- Catches a robot's arm at either end of its swing if the drives fail at full speed.
- Datum: shoulder axis, on the top of the stop's base; x is negative to the rear.
- Behind it: a steel post, 25 high. Its two front faces meet at (−131, 0) with a radius of 6 and run back to (−138, ±14).
- In front: the arm's flat side, from z = 8 upward. At 120° of swing it lies parallel to the post's face, 15.7 mm off, and mustn't touch; by 121° it must.
- Energy: 33 J a hit. The post stands 10 kN.
- Rare hits; dry, dusty hall.
- 20 needed a year.

33 J at no more than 10 kN needs several millimetres of give, so the pad fills nearly all of the 15.7 mm gap. It is 14.3 mm thick, which leaves 1.4 mm at 120°; the arm's side touches the pad's outer corner one degree later.

I choose urethane of 95 Shore A. By my estimate it gives 7 mm: a mean force of 33 J / 7 mm = 4.7 kN, rising to about 9. That is half the thickness, so it is to be tested.

One symmetrical piece serves both directions. Its V-shaped back seats on the post's two faces, which places it while the glue sets. The front faces are parallel to them and about 21 mm long. It is as high as the post, 25 mm, with its top edges rounded by 1.5 mm. At 20 a year it is milled from a block, without a mould.

The part in build123d (millimetres):

```python
"""Shoulder pad."""

from build123d import *

def both_sides(half):
    """An outline that is symmetric about x, from its corners on the +y side."""
    return [*half, *((x, -y, *rest) for x, y, *rest in half[::-1])]


STOP_BASE, STOP_H, STOP_EDGE_R = 8, 33, 1.5  # tops of the stop's base and of its post, both from the base's underside; radius of the top edges
STOP_POST = [(-131, 0, 6), *both_sides([(-138, 14, 2), (-145, 3, 2)])]
STOP_PAD = [STOP_POST[0], *both_sides([STOP_POST[1][:2], (-133, 24, 2), (-127, 24, 2), (-117, 4, 2)])]


def outline(corners):
    """A flat shape from its corners (x, y) or (x, y, size): a size above 0 is a radius, one below 0 a chamfer."""
    with BuildSketch() as flat:
        with BuildLine():
            Polyline(*[c[:2] for c in corners], close=True)
        make_face()
        for x, y, size in (c for c in corners if len(c) > 2):
            corner = flat.vertices().sort_by_distance((x, y, 0))[0]
            fillet(corner, size) if size > 0 else chamfer(corner, -size)
    return flat.sketch


def raised(shape, z, height, mode=Mode.ADD):
    extrude(Pos(0, 0, z) * shape, height, dir=(0, 0, 1), mode=mode)


with BuildPart() as pad:
    raised(outline(STOP_PAD), 0, STOP_H - STOP_BASE)
    fillet(pad.edges().group_by(Axis.Z)[-1], STOP_EDGE_R)

result = pad.part
```
